The front of a humanoid's foot needs a cover against kicks and scuffs, one shape for left and right, 300 a year. From the ankle's roll axis, with x forward and z up, a foot plate lies at z = -26 to -21, reaches x = 128 and ±35 mm sideways, and has two screw holes at x = 62, y = ±24; the rubber sole's upper edge falls from z = -16 at x = 5 to -25 beyond x = 48, and a heel cover ends at x = -6. The shin's guard must stay clear as the toes rise 50 degrees, or 38 degrees with 17 of roll: from the pitch axis, 9 mm above the roll axis, it reaches 44 mm forward and 33 mm to each side, and ends 35 mm up.

What shapes this cover is the shin guard, which dips into the shoe as the toes rise. I cut the mouth with a rounded box, at least 1.5 mm larger than the guard's end, tilted to the three extreme positions. In front of the mouth the top slopes down to the toe.

It is sintered in PA12 with a 2 mm wall: a doubly curved shell at 300 a year doesn't earn a mould, and a scuffed one is cheap to print again.

Two 7 mm bosses stand on the foot plate and take tapping screws from below, with about 7 mm of thread. A 3 mm rib ties each boss to the side wall, so a kick goes into the plate and doesn't snap the boss off. The lower edge stays 0.1 mm above the sole. The split at x = -6 lets vamp and heel close round the ankle from front and rear.

CAD program (build123d, mm):

```python
"""Shoe vamp."""

import functools
import math
from bisect import bisect
from collections import namedtuple
from itertools import accumulate
from build123d import *

X = Vector(1, 0, 0)
Z = Vector(0, 0, 1)
ADD, CUT, KEEP = Mode.ADD, Mode.SUBTRACT, Mode.INTERSECT
Metric = namedtuple("Metric", "pitch clear head key sink")  # pitch, clearance hole, ISO 4762 head and key, ISO 10642 head
M = {2: Metric(0.4, 2.4, 3.8, 1.5, 0), 2.5: Metric(0.45, 2.9, 4.5, 2, 0), 3: Metric(0.5, 3.4, 5.5, 2.5, 6.72),
     4: Metric(0.7, 4.5, 7, 3, 8.96), 5: Metric(0.8, 5.5, 8.5, 4, 11.2)}
CROSS_OFFSET = 9
SOLE_DEPTH = 33


def facing(origin, z, x=None):
    """The plane through a point that looks along z."""
    return Plane(origin=Vector(origin), z_dir=Vector(z), x_dir=Vector(x) if x is not None else None)


def side(y):
    """The plane at y on which (u, v) is (x, z); it looks toward -y."""
    return Plane.XZ.offset(-y)


def upward(face):
    return face if face.normal_at().Z > 0 else -face


def outline(*corners):
    """A face from its corners (u, v), or (u, v, radius) where a corner is rounded."""
    edges, ends = [], []
    for k, corner in enumerate(corners):
        p, a, b = (Vector(*c[:2]) for c in (corner, corners[k - 1], corners[(k + 1) % len(corners)]))
        if len(corner) == 2:
            ends.append((p, p))
            continue
        u, v = (a - p).normalized(), (b - p).normalized()
        half = math.radians(u.get_angle(v)) / 2
        reach, middle = corner[2] / math.tan(half), p + (u + v).normalized() * corner[2] * (1 / math.sin(half) - 1)
        ends.append((p + u * reach, p + v * reach))
        edges.append(Edge.make_three_point_arc(ends[-1][0], middle, ends[-1][1]))
    edges += [Edge.make_line(a[1], b[0]) for a, b in zip(ends, ends[1:] + ends[:1]) if (a[1] - b[0]).length > 1e-5]
    return upward(Face(Wire(edges)))


def oblong(u0, u1, v0, v1, radius=0):
    return outline(*((u, v, radius) if radius else (u, v) for u, v in ((u0, v0), (u1, v0), (u1, v1), (u0, v1))))


def belt(*circles):
    """The face that a belt round these circles (u, v, radius) encloses; they stand counter-clockwise."""
    runs = []
    for a, b in zip(circles, circles[1:] + circles[:1]):
        out = math.atan2(b[1] - a[1], b[0] - a[0]) - math.acos((a[2] - b[2]) / math.dist(a[:2], b[:2]))
        runs.append(out)
    on = lambda c, t: Vector(c[0] + c[2] * math.cos(t), c[1] + c[2] * math.sin(t))
    edges = []
    for k, c in enumerate(circles):
        sweep = (runs[k] - runs[k - 1]) % math.tau
        if c[2]:
            edges.append(Edge.make_three_point_arc(on(c, runs[k - 1]), on(c, runs[k - 1] + sweep / 2), on(c, runs[k])))
        edges.append(Edge.make_line(on(c, runs[k]), on(circles[(k + 1) % len(circles)], runs[k])))
    return upward(Face(Wire(edges)))


def prism(plane, face, z0, z1):
    return Solid.extrude(plane.offset(z0) * face, plane.z_dir * (z1 - z0))


def turned(profile, plane=Plane.XY):
    """A solid of revolution about the plane's z from its half section (radius, z), or (radius, z, corner radius)."""
    return plane * Solid.revolve(Plane.XZ * outline(*profile), 360, Axis.Z)


def pad(plane, face, z0, z1, mode=ADD):
    """Extrudes a sketch between two heights over its plane."""
    with BuildSketch(plane.offset(z0)) as sketch:
        add(face)
    extrude(sketch.sketch, amount=z1 - z0, dir=plane.z_dir, mode=mode, clean=False)


def pocket(plane, face, z0, z1):
    pad(plane, face, z0, z1, CUT)


def bores(plane, spots, profile, mode=CUT):
    """The same turned hole, or boss, at each spot of a plane."""
    tool = turned([(0, profile[0][1]), *profile, (0, profile[-1][1])])
    add([plane.location * Pos(*spot) * tool for spot in spots], mode=mode, clean=False)


def holes(plane, spots, d, z0, z1):
    bores(plane, spots, [(d / 2, z0), (d / 2, z1)])


def tapped(plane, spots, m, depth, through=False, lead=0.5):
    """Tapped holes down from the plane; a blind one is drilled three pitches deeper."""
    core, floor = (m - M[m].pitch) / 2, depth + 3 * M[m].pitch
    bores(plane, spots, [(m / 2, lead), (m / 2, -depth)] + ([] if through else [(core, -depth), (core, -floor)]))


Screws = namedtuple("Screws", "kind m length plane spots grip through", defaults=(0,))
TAPPING = {2.2: Metric(0.8, 2.6, 4.2, 1.7, 1.83), 2.9: Metric(1.1, 3.4, 5.5, 2.3, 2.41), 4.2: Metric(1.4, 4.5, 8, 3.3, 3.1)}  # pitch, clearance hole, head, pilot hole, head height


def takes(s, through=0.0):
    """Cuts the holes that hold them: tapped, right through a wall of the given thickness, or pilot holes for tapping screws."""
    start = s.grip + s.through
    if s.kind == "TAPPING":
        holes(s.plane, s.spots, TAPPING[s.m].key, -s.length - 0.8, 0.1 - start)
    else:
        tapped(s.plane.offset(-start), s.spots, s.m, through or s.length - start + 1, bool(through), 0.1)


def join(*solids):
    add(list(solids), clean=False)


def cut(*solids):
    add(list(solids), mode=CUT, clean=False)


def keep(solid):
    add(solid, mode=KEEP, clean=False)


def hollow(skin, room, *bosses):
    """A cover: its skin, less the room inside, in which its bosses stand."""
    join(skin)
    cut(room.cut(*bosses) if bosses else room)


def slot(a, b, width):
    return belt((*a, width / 2), (*b, width / 2))


def section(x, y0, y1, z0, z1, n, mid, slope):
    """The outline across X at x: y0 to y1 wide at height mid, z0 to z1 high, leaning in from mid by slope.
    n: 2 an ellipse, 3 full, 6 nearly square, above and below mid."""
    y, half, edges = (y0 + y1) / 2, (y1 - y0) / 2, []
    for high, power in zip((z1 - mid, z0 - mid), n):
        turns, lean = [k * math.pi / 200 for k in range(201)], slope * abs(high)
        unit = [(math.copysign(abs(math.cos(t)) ** (2 / power), math.cos(t)) * (k != 100), math.sin(t) ** (2 / power) * (k < 200)) for k, t in enumerate(turns)]
        fine = [(y + (half - lean * rise) * across, mid + high * rise) for across, rise in unit]
        run = [0, *accumulate(math.dist(a, b) for a, b in zip(fine, fine[1:]))]
        spots = [(bisect(run, s := run[-1] * k / 14) - 1, s) for k in range(1, 14)]
        points = [fine[0], *([a + (b - a) * (s - run[i]) / (run[i + 1] - run[i]) for a, b in zip(fine[i], fine[i + 1])] for i, s in spots), fine[-1]]
        ways = [Vector(0, -slope, math.copysign(1, way * high)).normalized() * run[-1] / 14 for way in (1, -1)]
        edges.append(Edge.make_spline([Vector(x, *p) for p in points], ways, parameters=list(range(15)), scale=False))
    return Wire(edges)


def rounded(s, depth, how):
    """Rows that close the end s over depth: a "dome", or a barrel about "y" or "z"."""
    x, y0, y1, z0, z1, n, mid = s
    y, out = (y0 + y1) / 2, []
    for f in (0.12, 0.2, 0.3, 0.4, 0.5, 0.6, 0.7, 0.8, 0.87, 0.93, 0.97, 0.99, 1):
        tip = 1 - 0.2 * (1 - f) ** 3
        fy, fz = {"dome": (f, f), "y": (tip, f), "z": (f, tip)}[how]
        out.append((x + depth * (1 - math.sqrt(1 - f * f)), y + (y0 - y) * fy, y + (y1 - y) * fy, mid + (z0 - mid) * fz, mid + (z1 - mid) * fz, n, mid))
    return out


def even(rows):
    """Rows at even steps, on curves that pass through the given ones and never overshoot them."""
    flat = [(*r[:5], *(r[5] if isinstance(r[5], tuple) else (r[5], r[5])), r[6]) for r in rows]
    steps = [math.hypot(b[0] - a[0], max(abs(v - u) for u, v in zip(a[1:5], b[1:5]))) for a, b in zip(flat, flat[1:])]
    rates = [[(v - u) / h for u, v in zip(a, b)] for a, b, h in zip(flat, flat[1:], steps)]
    slopes = [rates[0], *([2 * p * q / (p + q) if p * q > 0 else 0 for p, q in zip(a, b)] for a, b in zip(rates, rates[1:])), rates[-1]]
    out, count = [], min(max(round(sum(steps) / 11), 14), 36)
    for i in range(count):
        s, k = i * sum(steps) / (count - 1), 0
        while k < len(steps) - 1 and s > steps[k]:
            s, k = s - steps[k], k + 1
        t, h = s / steps[k], steps[k]
        r = [(1 + 2 * t) * (1 - t) ** 2 * a + t * (1 - t) ** 2 * h * p + t * t * (3 - 2 * t) * b + t * t * (t - 1) * h * q for a, b, p, q in zip(flat[k], flat[k + 1], slopes[k], slopes[k + 1])]
        out.append((*r[:5], (r[5], r[6]), r[7]))
    return out


def body(rows, wall=0.0, start=None, end=None, at=Plane.XY, draft=0.0):
    """A smooth solid along the X of its plane through rows (x, y0, y1, z0, z1, n, mid); mid may be left off.
    start, end: (depth, how) closes that end round. With wall: the room inside, which runs past an open end."""
    rows = [(*r[:6], r[6] if len(r) > 6 else (r[3] + r[4]) / 2) for r in rows]
    if wall:
        near = lambda k: (rows[max(k - 1, 0)], rows[min(k + 1, len(rows) - 1)])
        slope = lambda k, i: min(abs(near(k)[1][i] - near(k)[0][i]) / (near(k)[1][0] - near(k)[0][0]), 3)
        rows = [(r[0], *(r[i] + wall * math.hypot(1, slope(k, i)) * (1 if i % 2 else -1) for i in range(1, 5)), *r[5:]) for k, r in enumerate(rows)]
    for way, how in ((1, start), (-1, end)):
        first, rest = (rows[0], rows[1:]) if way > 0 else (rows[-1], rows[-2::-1])
        first = (first[0] + way * (wall if how else -wall / 4), *first[1:])
        rows = ((rounded(first, way * max(how[0] - wall, 1), how[1]) if how else [first]) + rest)[::way]
    rows = even(rows)
    steep = [math.hypot(1, (b[2] - a[2]) / (b[0] - a[0])) if draft else 0 for a, b in zip(rows[:1] + rows, rows[1:] + rows[-1:])]
    return Solid.make_loft([at * section(*r, draft * s) for r, s in zip(rows, steep)])


def block(x0, x1, y0, y1, z0, z1):
    return Solid.make_box(x1 - x0, y1 - y0, z1 - z0, Plane((x0, y0, z0)))


def drum(plane, radius, z0, z1):
    return Solid.make_cylinder(radius, z1 - z0, plane.offset(z0))


WALL, FAR = 2, 400  # the wall of all covers
SHOE_ROWS = [(x, -half, half, -70, top, (n, 2), -36) for x, half, top, n in (
    (-62, 7, -20, 2), (-58.5, 18, -6, 2.2), (-51, 27, 12, 2.4), (-39, 34, 30, 2.6), (-18, 38, 38, 3), (20, 41, 38, 3.4), (48, 42, 22, 3.6), (73, 42, 3, 2.9), (100, 40, -9, 2.6),
    (124, 32, -15, 2.6), (138, 20, -19, 2.4), (144, 7, -25, 2))]
SHOE_RIM = 15


@functools.cache
def shoe_body(w=0.0):
    whole = body(SHOE_ROWS, w)
    return whole & block(-62 + w, 144 - w, -60, 60, -60, 60) if w else whole & block(-80, 150, -60, 60, -SOLE_DEPTH, SHOE_RIM)


FOOT_PLATE = (-26, -21)
SHOE_SEAM = -6
SHOE_SCREWS = Screws("TAPPING", 2.9, 9.5, facing((0, 0, FOOT_PLATE[0] + 2.6), -Z, X), [(-40, 16), (-40, -16), (62, 24), (62, -24)], 2.4)
SOLE_LINE = [(-80, -14), (5, -16, 80), (48, -25, 80), (150, -25)]
TOES_UP, SHOE_MOUTH = [(50, 0), (38, 17), (38, -17)], (45.5, 35.5, 10, 30.5)


def below_sole_line():
    return prism(side(0), outline(*SOLE_LINE, (150, -60), (-80, -60)), -60, 60)


@functools.cache
def shoe_shell():  # the seam between heel and vamp lets them close round the ankle
    with BuildPart() as part:
        hollow(shoe_body(), shoe_body(WALL))
        cut(below_sole_line().translate((0, 0, 0.1)))
        reach, half, corner, foot = SHOE_MOUTH
        for pitch, roll in TOES_UP:
            pocket(Plane(Rot(roll, 0, 0) * Pos(0, 0, CROSS_OFFSET) * Rot(0, pitch, 0)), oblong(-5, reach, -half, half, corner), foot + 2.5 * bool(roll), 99)
        for x, v in SHOE_SCREWS.spots:
            rib = (-13, -6) if x < 0 else (FOOT_PLATE[1] + 1, -13)
            join(drum(Plane((x, -v, 0)), 3.5, FOOT_PLATE[1], rib[1] + 0.5), prism(Plane.XY, slot((x, -v), (x, -3 * v), 3), *rib) & shoe_body(WALL / 2))
        takes(SHOE_SCREWS)
    return part.part


shell = shoe_shell()
x0 = SHOE_SEAM
x1 = FAR
y0 = -FAR
y1 = FAR
z0 = -FAR
z1 = FAR

with BuildPart() as part:
    join(shell)
    keep(block(x0, x1, y0, y1, z0, z1))

result = part.part
```
